- What it does: surrounds the magnets of an outer-rotor motor, closes their magnetic circuit and carries their torque, 0.4 N m at most, to the rotor plate.
- Datum: the plate's shoulder, z = 0, 49 mm across.
- Plate: aluminium lip, 46.85 mm outside and 44.8 inside, standing 3.5 mm above the shoulder. Its top 0.6 mm tapers inwards.
- Magnets: 28, bonded inside, backs at radius 23.35, from z 3.1 to 9.1. Each pole sends about 14 µWb through a core 4.9 mm high; half returns each way round.
- A fixed housing begins at z 10.4 and must never be touched.
- The outside is bare to the room: indoor air and hands. Nothing beyond 55 mm across.
- 1,500 pieces a year.

The ring has to conduct flux, which rules out aluminium. Mild steel S235 does it cheaply, and tube stock saves boring out a solid bar. Outside and bore are turned in one chucking, and a coat keeps rust off. The bore is masked for it: 0.02 mm of coat on its wall would add 0.04 mm to the 0.05 mm press fit below.

Flush with the plate at 49 mm and bored to 46.8 mm, the wall is 1.1 mm. Half a pole's flux gives 7 µWb / (1.1 × 4.9 mm²) = 1.3 T plus leakage, below saturation.

The bore is 0.05 mm under the lip. If the lip didn't give at all, the steel would see 0.05/46.8 × 205 GPa = 219 MPa, still under its 235 MPa yield. If the lip gave like a free thin ring, it would be 52 MPa, or 2.4 MPa of contact pressure; the plate makes it stiffer. At a friction of 0.15 even that holds some 3 N m, before any adhesive.

A height of 10 mm covers the magnets and leaves 0.4 mm to the housing. Chamfers of 0.3 mm at both ends of the bore lead it onto the lip.

The model, in build123d:

```python
"""Rotor ring."""

from build123d import *

BODY_D = 49
RING_H = 10
SEAM_BREAK = 0.15
LEAD_IN = 0.3
RING_ID = 46.8
BODY_R = BODY_D / 2


def half_section(*points):
    """The half section of a turned piece, as (radius, height) points."""
    with BuildSketch(Plane.XZ) as section:
        with BuildLine():
            Polyline(*points, close=True)
        make_face()
    return section.sketch


bore = RING_ID / 2
section = half_section((bore + LEAD_IN, 0), (BODY_R - SEAM_BREAK, 0), (BODY_R, SEAM_BREAK), (BODY_R, RING_H - SEAM_BREAK),
                       (BODY_R - SEAM_BREAK, RING_H), (bore + LEAD_IN, RING_H), (bore, RING_H - LEAD_IN), (bore, LEAD_IN))
with BuildPart() as ring:
    revolve(section, Axis.Z)

result = ring.part
```
